A 4.5 g battery pouch sits loosely in the belly of a toy quadcopter, below a circuit board. Stop it rattling in flight, without pressing hard on it, and hold it to the board while the craft is assembled upside down.

Take the board's underside, at the front edge of its card socket, as datum. The free strip of board runs from 0.7 mm to 5.5 mm ahead of that edge, between an insulating film and a ribbon socket, and is at least 14.6 mm wide. The pouch is 17 mm wide, on the same centre line. Its top is 2.45 mm below the board, or 2.40 mm where it is taped. Over its life it may swell upward by 0.65 mm. Ribs elsewhere hold it sideways. Dry rooms only; 100,000 a year.

The gap is 2.4 mm today and may shrink to about 1.8 mm as the pouch swells, so the part has to be soft and always a little squeezed. A strip of soft foam 3.0 mm thick does both. It is compressed by about a fifth when new and by some 40% at full swelling, still without a hard stop against the pouch.

In plan it is 3.5 x 12 mm. That leaves about 1.3 mm in all, fore and aft, in the 4.8 mm strip, so it can be placed by hand without riding up on the ribbon socket or the film. The 12 mm width spreads the light pressure over most of the pouch's width.

It is die cut from sheet, with 1 mm corners that peel less easily than sharp ones. Adhesive on both faces ties the pouch to the board during assembly.

The model, in CadQuery:

```python
"""Cell pad, drawn unsqueezed. The origin is the middle of its lower face, on the pouch, not the brief's datum; the face at z = 3 sticks to the board's underside."""

import cadquery as cq

DIE_CORNER = 1.0
PAD = (3.5, 12.0, 3.0)


def die_cut(length, width, thickness):
    return (
        cq.Workplane("XY")
        .rect(length, width)
        .extrude(thickness)
        .edges("|Z")
        .fillet(DIE_CORNER)
    )


result = die_cut(*PAD)
```
